- Leads the outer end of a transformer's foil winding down into a circuit board. 60 A at 50 kHz.
- Datum: the transformer's upright axis, with z = 0 on the board's top.
- Foil: its end stands upright from z = 12.3 to 48.3 at radius 14.2 mm. The joint must run over the whole width.
- Insulation is wound over the joint from radius 16.5 outward, starting at z = 11.8.
- Below, the bobbin's cheek has its upper face at z = 10.0 and its rim at radius 21.6.
- Board: 2 mm thick, with a slot of 9.6 × 1.6 mm, round at its ends, whose middle lies at radius 24 and whose length runs across the radius. Soldered from below.
- 3,000 a year.

The tab must collect current along 36 mm of foil, then pass through a gap only 1.8 mm high between cheek and insulation. A copper strip of 8 × 1.2 mm, cut flat and bent twice, does this.

The upright leg lies against the foil up to z = 48.3, so solder joins the full width. The strip then runs outward between z = 10.1 and 11.3, clear of the cheek and of the insulation. It turns down at radius 24, 1.8 mm outside the rim, and ends 1.5 mm below the board for the solder.

A width of 8 mm fills the straight part of the slot. The density is 60 / 9.6 = 6.3 A/mm², which I accept because only the short lower part carries all the current. At 50 kHz the current crowds to the surface, so the tab's heating has to be tested. Tin plating helps the soldering.

The part in FreeCAD (millimetres):

```python
"""Finish tab."""

import FreeCAD as App
import Part
from FreeCAD import Vector

POWER_T = 2
ETD_YOKE = 8.5
BOBBIN_L = 43.6
PRIMARY_L = 38
FOIL_W = 36
PRIMARY_Z = ETD_YOKE + (BOBBIN_L - PRIMARY_L) / 2
TAB_W = 8
TAB_T = 1.2
TAB_OUT = 24
FINISH_TAB_R = 14.8


def bent(t, r, top, z, out, bottom, width):
    """A sheet folded down, out and down again along this middle line, with an inside radius of one thickness."""
    h = t / 2
    inside = [(r + h, z + h), (out - h, z - h)]
    outside = [(r - h, z - h), (out + h, z + h)]
    section = [
        (r - h, top), outside[0], inside[1], (out - h, bottom),
        (out + h, bottom), outside[1], inside[0], (r + h, top),
    ]
    points = [Vector(-width / 2, y, z) for y, z in section]
    sheet = Part.Face(Part.makePolygon(points + points[:1])).extrude(Vector(width, 0, 0))
    for radius, corners in ((t, inside), (2 * t, outside)):
        centres = [Vector(0, y, z) for y, z in corners]
        edges = [e for e in sheet.Edges if any(e.CenterOfMass.distanceToPoint(c) < 0.001 for c in centres)]
        sheet = sheet.makeFillet(radius, edges)
    return sheet


r = FINISH_TAB_R

z, top = PRIMARY_Z - TAB_T / 2, PRIMARY_Z + (PRIMARY_L + FOIL_W) / 2
tab = bent(TAB_T, r, top, z, TAB_OUT, -POWER_T - 1.5, TAB_W)

result = tab
Part.show(result)
```
